- This plate carries the autopilot of a small quadcopter on top and two radios underneath.
- Datum: plate centre. Four M3 standoffs stand at x and y = ±36.4 mm and hold it 23 mm above the frame.
- The autopilot, 79 × 41 mm, rests on four foam pads, 8 mm along x and 6 mm along y, at x = −17.5 and 30.5, y = 9 and −15.
- Below, a receiver 41 × 25 mm is taped at (−17.5, 18.5) and a radio 33 × 25 mm at (−19, −10).
- Users lace further small sensors to it with cable ties up to 2.5 mm wide, at places not known now.
- Everything on it weighs under 90 g; a 10 g stop makes that 9 N.
- Dry weather. 1,000 a year.

With only 9 N to carry, what matters is room for the boards and places to tie things. I take 1.6 mm FR4 as a bare circuit board, drilled and routed, which needs no tooling.

A 90 mm square with 5 mm corners holds the standoff holes and covers both radios; the autopilot's board ends flush with one edge. Since the sensors' places are unknown, I slot the plate all round its solid middle: sixteen slots 3.5 mm wide along y and eight 3 mm wide along x. All of them pass a 2.5 mm tie. They remove about 2,440 mm², 30 % of the area, and save 7 g.

The ribs between slots are 2.25 to 4 mm wide. Each foam pad is 8 mm long and bridges a 3.5 mm slot, so it keeps 2.25 mm of land on either side. Two more M3 holes lie at x = ±41 mm.

The model, in CadQuery:

```python
"""Carrier plate."""

import cadquery as cq

M3_CLEAR = 3.2
PLATE = 1.6  # bare glass-epoxy board
MOUNT_RADIUS = 51.5  # from the plate's centre to each of the four standoff holes
CARRIER_SIDE = 90
CARRIER_CORNER = 5
CARRIER_EDGE_HOLE = 41
CARRIER_SLOT, CARRIER_SLOT_START = 3.5, 2
CARRIER_COLUMNS = ((17.5, 39), (24, 39), (30.5, 31), (37, 31))  # place, outer end
CARRIER_ROWS, CARRIER_ROW_SLOT = (20.5, 26, 31.5, 37), (27, 3)


def quadrants(x, y):
    return [(sx * x, sy * y) for sx, sy in ((1, 1), (-1, 1), (-1, -1), (1, -1))]


EDGE_SCREWS = [(side * CARRIER_EDGE_HOLE, 0) for side in (-1, 1)]

plate = (
    cq.Workplane("XY")
    .box(CARRIER_SIDE, CARRIER_SIDE, PLATE, centered=(True, True, False))
    .edges("|Z")
    .fillet(CARRIER_CORNER)
)

for x, end in CARRIER_COLUMNS:
    plate = (
        plate.faces(">Z")
        .workplane()
        .pushPoints(quadrants(x, (CARRIER_SLOT_START + end) / 2))
        .slot2D(end - CARRIER_SLOT_START, CARRIER_SLOT, 90)
        .cutThruAll()
    )

plate = (
    plate.faces(">Z")
    .workplane()
    .pushPoints([(0, side * y) for y in CARRIER_ROWS for side in (-1, 1)])
    .slot2D(*CARRIER_ROW_SLOT)
    .cutThruAll()
)

plate = (
    plate.faces(">Z")
    .workplane()
    .polarArray(MOUNT_RADIUS, 45, 360, 4)
    .hole(M3_CLEAR)
    .faces(">Z")
    .workplane()
    .pushPoints(EDGE_SCREWS)
    .hole(M3_CLEAR)
)

result = plate
```
